- What it does: closes one side of the small socket that holds a cat lure's feathers, and can be opened to change them.
- Datum: the socket's axis, z up from its lower end, y from the joint toward the mating half; mm.
- Mating half: barrel Ø9, joint at y 0 up to z 10.6. Above that the joint slants aside to y -1.1 at z 12.8, to clear a hanging loop 2 wide.
- Catches in the mating half, one each side: a land at x ±3.5 runs 0.9 past the joint, then drops to x ±3.15. Each is 5.2 long, centred at z 4.9.
- Feathers: binding Ø4.8 from z 1.2 to 9.4; bundle Ø3.6 below it.
- Load: tugs by paws and teeth, force not set. The lure should stay a few grams.
- 200,000 a year; smooth outside, no loose bits.

Changing feathers means snapping the cover open again and again, so it is polypropylene, which stands repeated bending.

The latches are strips of the cover's own wall. Slits 0.8 mm wide above and below free each strip back to 2.4 mm behind the joint. A strip is 5 mm long, about 1 mm thick and 3.7 mm from root to barb. It gives way by 0.3 mm as it snaps over the land, a strain of 1.5 x 1 x 0.3/3.7² = 3.3 %.

The feathers need no glue. The floor is 1.2 mm thick with a 3.6 mm mouth, which the 4.8 mm binding can't pass. The top stays open and is cut aslant below the loop. The halves meet at the joint, where the latches have 0.1 mm of play. Beside the loop the cover's edge keeps 0.1 mm off the mating half.

It is injection moulded, with a slide from the open top for bore and barbs.

The part in build123d (millimetres):

```python
"""Clip cover. The socket's lower end, z 0 in the brief, lies at z -20.4 here; x and y are the same."""

import math
from build123d import *

DRAFT = 0.6  # degrees, on ribs, bosses and pockets
SLOPE = math.tan(math.radians(DRAFT))
FIT = 0.1
BARB = 0.35
CLIP_R = 4.5
LOOP_BAR = 1.4
LOOP_WIDE = 2
LOOP_LOW = -5.3
CLIP_LOW = -20.4
LATCH_Z = -15.5
LATCH_LONG = 5
CLIP_WALL, NIB_LOW, LATCH_REACH, LATCH_ROOT, LATCH_GAP = 1, -9.2, 1.9, -2.4, 0.8  # a latch reaches past the joint face, and is slit free back to its root
CLIP_FLOOR = 1.2
QUILL_D = 3.6
LATCH_X = 3.5
LATCH_CATCH = 0.9
LOW = (Align.CENTER, Align.CENTER, Align.MIN)
HIGH = (Align.CENTER, Align.CENTER, Align.MAX)


def boss(x, y, d, tip, root):
    """A drafted post or core pin along z, with this diameter at its tip."""
    with BuildPart() as post:
        with Locations(Plane((x, y, root), (1, 0, 0), (0, 0, tip - root))):
            Cone(d / 2 + SLOPE * abs(tip - root), d / 2, abs(tip - root), align=LOW)
    return post.part


def turned(*points):
    """A solid of revolution about z through (radius, z) corners."""
    with BuildPart() as solid:
        with BuildSketch(Plane.XZ):
            with BuildLine():
                Polyline(*points, close=True)
            make_face()
        revolve(axis=Axis.Z)
    return solid.part


def clip_room(top=LOOP_LOW):
    """The socket's drafted bore, open at the top."""
    return boss(0, 0, 2 * (CLIP_R - CLIP_WALL) - 0.1, CLIP_LOW + CLIP_FLOOR, top)


def clip_barrel(room):
    """The socket that grips the feather's binding behind a narrow mouth; under the loop it is cut off aslant, like a nib."""
    with BuildPart() as barrel:
        add(turned((QUILL_D / 2, CLIP_LOW), (CLIP_R - 0.3, CLIP_LOW), (CLIP_R, CLIP_LOW + 0.3), (CLIP_R, LOOP_LOW), (QUILL_D / 2, LOOP_LOW)))
        add(room, mode=Mode.SUBTRACT)
        with BuildSketch(Plane.YZ):
            with BuildLine():
                side = [(0.4, LOOP_LOW + 0.8), (CLIP_R + 0.3, NIB_LOW - 0.35), (CLIP_R + 0.3, CLIP_LOW - 1)]
                Polyline(*side, *[(-y, z) for y, z in reversed(side)], close=True)
            make_face()
        extrude(amount=CLIP_R + 1, both=True, mode=Mode.INTERSECT)
        with Locations(Location((0, 0, LOOP_LOW + 0.3), (90, 0, 0))):
            Cylinder(CLIP_R - LOOP_BAR - 0.1, 3 * CLIP_R, mode=Mode.SUBTRACT)
    return barrel.part


def cover_side(gap=0.0):
    """All on the cover's side of the seam, which slants aside under the loop."""
    aside = -LOOP_WIDE / 2 - FIT - gap
    with BuildPart() as side:
        with BuildSketch(Plane.YZ):
            with BuildLine():
                Polyline((0, CLIP_LOW - 1), (0, LOOP_LOW - 4.5), (aside, LOOP_LOW - 2.3), (aside, 0), (-2 * CLIP_R, 0), (-2 * CLIP_R, CLIP_LOW - 1), close=True)
            make_face()
        extrude(amount=CLIP_R + 1, both=True)
    return side.part


def latch_prism(corners, long):
    with BuildPart() as prism:
        with BuildSketch(Plane.XY.offset(LATCH_Z)):
            with BuildLine():
                Polyline(*corners, close=True)
            make_face()
            mirror(about=Plane.YZ)
        extrude(amount=long / 2, both=True)
    return prism.part


def latch_slits():
    """Above and below each latch, from its root to the joint face."""
    with BuildPart() as slits:
        with Locations([(0, LATCH_ROOT / 2, LATCH_Z + side * (LATCH_LONG + LATCH_GAP) / 2) for side in (-1, 1)]):
            Box(2 * CLIP_R + 1, -LATCH_ROOT, LATCH_GAP)
    return slits.part


catch, x = LATCH_CATCH + FIT, LATCH_X + 0.05
with BuildPart() as latches:
    add(latch_prism([(x, 0), (x, catch), (x - BARB, catch), (x - BARB, catch + 0.25), (x, LATCH_REACH), (6, LATCH_REACH), (6, 0)], LATCH_LONG))
    Cylinder(CLIP_R, -CLIP_LOW, align=HIGH, mode=Mode.INTERSECT)
with BuildPart() as cover:
    add(clip_barrel(clip_room()))
    add(cover_side(FIT), mode=Mode.INTERSECT)
    add(latch_slits(), mode=Mode.SUBTRACT)
    add(latches.part)

result = cover.part
```
